We need a soft pivot between a 30 g flight camera and the metal cage of a racing-type quadcopter. It must keep motor vibration out of the picture, let the user tilt the camera 35° by hand, and hold the setting by friction.

Datum: the camera's side face, on the axis of its front screw.
- The cage's web lies from 3 to 4.6 mm out, with a 9 mm round hole on the axis.
- Two aluminium spacers, 4 mm outside and 7 mm long, stand on the camera at 0 and 8 mm behind the axis. The rear one passes the web through its own slot.
- A 13 mm clamp disc, 1.2 mm thick, with a 4.8 mm wide tail that reaches over the rear spacer, is screwed down on the spacers. It has two 2 mm holes, 4.2 mm above and below the axis, and must stay on when no camera is fitted.
- Some cameras are 1 mm narrower, which brings the disc 0.5 mm nearer the web.

The yearly need is 3,000.

A spool suits the job: it fills the round hole as a bearing and grips both faces of the web as a brake. Silicone is soft enough to isolate and to be pushed through the 9 mm hole, and compression moulding forms the undercut because the lip strips out of the cavity.

The 16 mm flange is 3.3 mm thick for a 3 mm gap. The lip, 13 mm across and 2.7 mm thick, has 2.4 mm of room. Each is therefore squeezed 0.3 mm when the screws come tight on the spacers. The narrow camera raises the lip's squeeze from 11 to 30 %, while the flange loses its own, so the lip then does the braking. The neck is 9.4 mm, 0.4 mm tight in its seat.

A 7 mm wide lug on the flange carries the rear spacer. Both bores are 3.8 mm, to grip the 4 mm spacers. Two 2.2 mm pips hold the clamp disc while there is no camera.

The model, in build123d:

```python
"""Damper. A spool that turns with the camera, whose side bears on z = 0. Flange, neck and lip are drawn unsqueezed, into the cheek that they press."""

from build123d import *

LEAD_IN = 0.3
CHEEK_X = 13
CAMERA_W = 20  # standard 20 mm camera; the dampers' lips give for a 19 mm one
CAMERA_SCREW_PITCH = 8
SEAT_D, SEAT_T = 9, 1.6  # the damper's seat, and the web of the cheek round it
SPACER_D, SPACER_L, SPACER_GRIP = 4, 7, 0.2  # the camera screws come tight on these
CLAMP_T = 1.2
DAMPER_FLANGE_D, DAMPER_FLANGE_T = 16, CHEEK_X - CAMERA_W / 2
DAMPER_LUG_W, DAMPER_LIP_D = 7, 13
PIP_D = 2.2
PIPS = [(0, 4.2), (0, -4.2)]
NECK_SQUEEZE, FLANGE_SQUEEZE, LIP_SQUEEZE = 0.4, 0.3, 0.3  # with the camera screws tight

flange, lip = DAMPER_FLANGE_T + FLANGE_SQUEEZE, DAMPER_FLANGE_T + SEAT_T - LIP_SQUEEZE
with BuildPart() as damper:
    with BuildSketch():
        Circle(DAMPER_FLANGE_D / 2)
        SlotCenterPoint((-CAMERA_SCREW_PITCH / 2, 0), (0, 0), DAMPER_LUG_W)
    extrude(amount=flange)
    with BuildSketch(Plane.XY.offset(flange)):
        Circle((SEAT_D + NECK_SQUEEZE) / 2)
    extrude(amount=lip - flange)
    with BuildSketch(Plane.XY.offset(lip)):
        Circle(DAMPER_LIP_D / 2)
    extrude(amount=SPACER_L - lip)
    chamfer(damper.edges().group_by(Axis.Z)[-1], 2 * LEAD_IN)
    with BuildSketch(Plane.XY.offset(SPACER_L)):
        with Locations(*PIPS):
            Circle(PIP_D / 2)
    extrude(amount=CLAMP_T)
    chamfer(damper.edges().group_by(Axis.Z)[-1], LEAD_IN)
    with Locations((0, 0), (-CAMERA_SCREW_PITCH, 0)):
        Hole((SPACER_D - SPACER_GRIP) / 2)

result = damper.part
```
